- The hub of a toy robot's drive: it takes the motor's torque and shares it between limbs, spin and lift. It turns at 62 rpm.
- Datum: its axis; depths are forward from the gearbox deck's front face.
- Driven by a 10-tooth pinion, module 0.75, 15 mm away; drives a like pinion, also 15 mm away. Their teeth reach from 0.2 to 6.1 mm and from 0.2 to 3.8 mm.
- Drives a 51-tooth wheel, module 0.5, 17 mm away, with teeth from 3.6 to 5.2 mm.
- All these teeth have a 20° pressure angle. Both 10-tooth pinions have a profile shift of +0.3 module, the 51-tooth wheel one of -0.3.
- Bearings: a 5.35 mm hole through the deck, 2.1 mm long to the back, and a 4.55 mm hole in the cover, from 8.4 to 10.5 mm.
- Turns the limbs' crank, behind the deck, by a steel shaft 2.5 mm square, with at most 0.1 N m.
- A clutch upstream limits torque to 0.19 N m.
- Greased; 100,000 a year.

Two sets of teeth, two journals and a shaft socket on one axis make a natural single moulding. Acetal suits greased teeth, and it also runs in the plain bearing holes.

The centre distances give 30 teeth of module 0.75 and 17 of module 0.5. The coarse wheel takes the clutch's full torque: 0.19 N m at 11.25 mm is 17 N, and one tooth may take it all near its tip. There it acts 1.5 mm above a root 2.8 mm wide and 1.17 mm thick, which gives roughly 40 MPa. Acetal yields at about 65 MPa, so the teeth hold when the clutch slips. The finer pinion is 2.5 mm wide.

Journals of 5.2 and 4.4 mm have 0.15 mm of play and chamfered ends. Shoulders beside them leave 0.2 mm of end play at each side.

The square socket is 2.42 mm for a 2.5 mm shaft, so it is tight and has no backlash. It is 7.6 mm deep, reaching from the rear journal into the fine pinion. A 2 mm hole runs on through the nose.

The part in CadQuery (millimetres):

```python
"""Crank gear. Its axis is y; forward is -y, and the deck's front face lies at y = -6."""

import math
import cadquery as cq

PIN_DRAFT = 0.7
TEETH = {"crank": (10, 30), "lift": (17, 51)}
MODULE = {"crank": 0.75, "lift": 0.5}  # the coarse teeth bear what the clutches let through
SHIFT, BACKLASH, PRESSURE, PINION, WHEEL = 0.3, 0.1, 20, 0, 1
CASE_T = 1.4
DECK_Y = (-6, -4.6)
GEAR_LID_Y = -14.4
PLANES = ((-6.3, -9.1), (-9.6, -11.2), (-12.1, -13.4), (-14.4, -16.5))
SQUARE = 2.5
SQUARE_GRIP = 0.08
JOURNAL = 5.2
CRANK_NOSE = 4.4
PAD_H = 0.7


def tan(degrees):
    return math.tan(math.radians(degrees))


def polar(radius, degrees):
    return radius * math.cos(math.radians(degrees)), radius * math.sin(math.radians(degrees))


def post(d, y0, y1, draft=PIN_DRAFT):
    """A round core pin along y, d across at y0; it narrows toward y1 by the draft."""
    length = abs(y1 - y0)
    return cq.Solid.makeCone(d / 2, d / 2 - length * tan(draft), length, cq.Vector(0, y0, 0), cq.Vector(0, y1 - y0, 0))


def gear_r(stage, member, modules):
    """A gear's radius so many modules out from its shifted pitch circle."""
    return MODULE[stage] * (TEETH[stage][member] / 2 + (SHIFT, -SHIFT)[member] + modules)


def involute(angle):
    return math.tan(angle) - angle


def half_tooth(stage, member, r):
    """Half the angle that a tooth takes at radius r."""
    pitch_d = MODULE[stage] * TEETH[stage][member]
    thick = MODULE[stage] * (math.pi / 2 + 2 * (SHIFT, -SHIFT)[member] * tan(PRESSURE)) - BACKLASH / 2
    base = pitch_d / 2 * math.cos(math.radians(PRESSURE))
    return thick / pitch_d + involute(math.radians(PRESSURE)) - involute(math.acos(min(base / r, 1)))


def spur(stage, member, y0, y1):
    """Involute teeth about the y axis, each flank one arc."""
    teeth, root, tip = TEETH[stage][member], gear_r(stage, member, -1.25), gear_r(stage, member, 0.95)
    flank = [(r, math.degrees(half_tooth(stage, member, r))) for r in (root, 0.45 * root + 0.55 * tip, tip)]
    rows = [[polar(r, 360 * k / teeth + way * a) for r, a in flank[::-way]] for k in range(teeth) for way in (-1, 1)]
    outline = cq.Workplane("XZ", origin=(0, y0, 0)).moveTo(*rows[0][0]).threePointArc(*rows[0][1:])
    for start, middle, end in rows[1:]:
        outline = outline.lineTo(*start).threePointArc(middle, end)
    return outline.close().extrude(y0 - y1)


def hub(d, y0, y1):
    return cq.Workplane("XZ", origin=(0, y0, 0)).circle(d / 2).extrude(y0 - y1)


END_PLAY = 0.2
DECK_SEAT, LID_SEAT, LID_TOP = DECK_Y[0] - END_PLAY, GEAR_LID_Y + END_PLAY, GEAR_LID_Y - CASE_T
DECK_PAD = DECK_Y[1] + PAD_H
LID_PAD = LID_TOP - PAD_H
CRANK_PINION_END = PLANES[1][1] - 0.4
SOCKET_MOUTH, SOCKET_FLOOR = DECK_PAD + 0.3, PLANES[1][1]
SOCKET = SQUARE - SQUARE_GRIP  # tight on the square shaft
COUNTERSINK = 0.25 * SQUARE

gear = (
    spur("crank", WHEEL, *PLANES[0])
    .union(spur("lift", PINION, PLANES[0][1], CRANK_PINION_END))
    .union(hub(7.4, PLANES[0][0], DECK_SEAT))
    .union(hub(JOURNAL, DECK_SEAT, SOCKET_MOUTH))
    .union(hub(6.2, CRANK_PINION_END, LID_SEAT))
    .union(hub(CRANK_NOSE, LID_SEAT, LID_PAD - 0.3))
)
gear = gear.faces(">Y or <Y").edges().chamfer(0.3)

# the square socket with its countersink, and the bore through the nose
socket = cq.Workplane("XZ", origin=(0, SOCKET_MOUTH, 0)).rect(SOCKET, SOCKET).extrude(SOCKET_MOUTH - SOCKET_FLOOR)
gear = (
    gear.cut(socket)
    .cut(cq.Workplane(obj=post(SOCKET + 2 * COUNTERSINK, SOCKET_MOUTH, SOCKET_MOUTH - COUNTERSINK - 0.1, 45)))
    .cut(cq.Workplane(obj=post(2, SOCKET_FLOOR + 1, LID_PAD - 1)))
)

result = gear
```
